A roller conveyor for 20 kg cartons has two sections, each 1,690 mm long, and this part is the side frame of one section. From the middle of its underside, at the inner face, thirteen sprung 11 mm hexagon axles stand 77 mm up at 130 mm pitch; the rollers' tops are 115 mm up and cartons may overhang. Stands hold it from below by M8 screws, 25 mm outward, at −798, −392, −298, 108, 202, 608 and 702 mm, mirrored in the other section. A joining plate uses ±745 and ±798 mm at the infeed end. On top, also 25 mm outward, sit a belt guard (M5 at ±250 and ±750) and an end stop (M8 at ±830). A sensor's tapped bracket lies under the top flange; its M5 screws come from above through guard and flange, at 638 and 662 in the same line. Outside, M4 screws hold a drive card (±50, 26 up), connector (−635 and −535, 40 up) and emergency stop (−735, 87 and −695, 33). Left and right must interchange; 160 a year.

Interchangeable frames call for one part with every hole, and laser cutting makes extra holes cheap. I fold it from 4 mm S235 into a channel 105 mm high with 45 mm flanges, both turned outward. Screws and nuts are then reached from outside, and the rollers get a flat inner face.

The top flange ends 10 mm below the rollers' tops, so wide cartons pass over it and over the guard. The axle holes are hexagons 11.3 mm across flats. They stop the axles from turning without nuts, and the sprung ends snap in.

Stand and stop holes are repeated on both sides of the middle, so the channel fits either section and either side. Small parts on the web get M4 threads, and the guard M5 threads in the flange, tapped in the sheet. The web also has four 11 mm holes at ±325 and ±780 mm.

The part in build123d (millimetres):

```python
"""Side channel. Along x, its web on y = 0. Each has every hole, so that it serves in either zone and on either side."""

from types import SimpleNamespace as Size
from build123d import *

X, Y, Z = Vector(1, 0, 0), Vector(0, 1, 0), Vector(0, 0, 1)
DOWN = (Align.CENTER, Align.CENTER, Align.MAX)
CLEAR = {4: 4.5, 5: 5.5, 6: 6.6, 8: 9, 10: 11, 12: 13.5, 16: 18, 20: 24}
CONVEYOR = Size(x=-660, y=-1450, between=550, section=1690, stands=7, stand_pitch=500, leg_x=300)
CHANNEL = Size(h=105, flange=45, t=4, z=540, card=(100, 26), holes=(325, 780), hole_z=40)
ROLLER = Size(d=76, l=540, pitch=130, count=13, z=617, axle=11, journal=15, head=(52, -238), grooves=(-262, -252), belt=5, motor=(46, -195, 20))
BELT_GUARD = Size(l=1616, t=2, reach=34, skirt=50, notch=58, screws=(500, 4))  # its skirt shuts the gaps between the rollers' heads
LEG = Size(w=50, h=50, wall=3, z=60, plate=(60, 124, 5), screws=94, nut=8)
LINK_PLATE = Size(l=104, h=140, screws=(745, 798))
END_STOP = Size(w=35, h=35, t=4, l=640, y=830, hole=20)
EYE_BRACKET = Size(w=44, t=5, y=650, inner=12, outer=205, eye=185, screws=24)  # at the pick it carries a sensor that measures the carton's side
E_STOP = Size(y=-715, z=600, w=68, h=53, screws=(40, 54), head=40, rise=39)  # on the infeed end, which stands outside the fence
LINE_FEED = Size(y=-585, z=580, flange=(112, 43, 4), hood=(82, 43, 52))  # size 6B connector


def at(x=0, y=0, z=0, up=Z, along=None):
    """A place whose z points along up, and whose x along along."""
    return Location(Plane((x, y, z), x_dir=along or (Y if abs(up.X) > 0.9 else X), z_dir=up))


def four(dx, dy, x=0, y=0):
    return [(x + i * dx / 2, y + j * dy / 2) for i in (-1, 1) for j in (-1, 1)]


def row(pitch, number, middle=0):
    return [middle + pitch * (k - (number - 1) / 2) for k in range(number)]


def holes(d, places, depth=None):
    with Locations(*places):
        if depth:
            Cylinder(d / 2, depth, align=DOWN, mode=Mode.SUBTRACT)
        else:
            Hole(d / 2)


def folded_section(middle_line, t, x=0):
    """Sheet folded about lines along x, with an inside radius of one thickness."""
    with BuildSketch(Plane.YZ.offset(x)) as sketch:
        with BuildLine():
            FilletPolyline(*middle_line, radius=1.5 * t)
        trace(line_width=t)
    return sketch.sketch


CHANNEL_LINE = [(CHANNEL.flange, CHANNEL.h - CHANNEL.t / 2), (CHANNEL.t / 2, CHANNEL.h - CHANNEL.t / 2), (CHANNEL.t / 2, CHANNEL.t / 2), (CHANNEL.flange, CHANNEL.t / 2)]
FLANGE_HOLE = CONVEYOR.leg_x - CONVEYOR.between / 2
STAND_SCREWS = [y + dy for y in row(CONVEYOR.stand_pitch, CONVEYOR.stands) for dy in row(LEG.screws, 2)]
EYE_SCREWS = row(EYE_BRACKET.screws, 2, EYE_BRACKET.y)
STATION_SCREWS = four(*E_STOP.screws, E_STOP.y, E_STOP.z - CHANNEL.z)[1:3]
LINE_FEED_SCREWS = [(x, LINE_FEED.z - CHANNEL.z) for x in row(CHANNEL.card[0], 2, LINE_FEED.y)]

c = CHANNEL
spots = [y - CONVEYOR.section / 2 for y in STAND_SCREWS if y > 0] + [LINK_PLATE.screws[0]]
with BuildPart() as channel:
    extrude(folded_section(CHANNEL_LINE, c.t), amount=CONVEYOR.section / 2, both=True)
    with BuildSketch(Plane.XZ):
        with Locations(*[(x, ROLLER.z - c.z) for x in row(ROLLER.pitch, ROLLER.count)]):
            RegularPolygon(ROLLER.axle / 2 + 0.15, 6, major_radius=False)
    extrude(amount=-c.t, mode=Mode.SUBTRACT)
    holes(4, [at(x, 0, c.card[1], -Y) for x in row(c.card[0], 2)], c.t)
    holes(4, [at(x, 0, z, -Y) for x, z in STATION_SCREWS + LINE_FEED_SCREWS], c.t)
    holes(CLEAR[10], [at(side * x, 0, c.hole_z, -Y) for side in (-1, 1) for x in c.holes], c.t)
    holes(5, [at(x, FLANGE_HOLE, c.h) for x in row(*BELT_GUARD.screws)], c.t)
    holes(6, [at(x, FLANGE_HOLE, c.h) for x in EYE_SCREWS], c.t)
    holes(CLEAR[8], [at(side * x, FLANGE_HOLE, 0, -Z) for side in (-1, 1) for x in spots], c.t)
    holes(CLEAR[8], [at(side * END_STOP.y, FLANGE_HOLE, c.h) for side in (-1, 1)], c.t)

result = channel.part
```
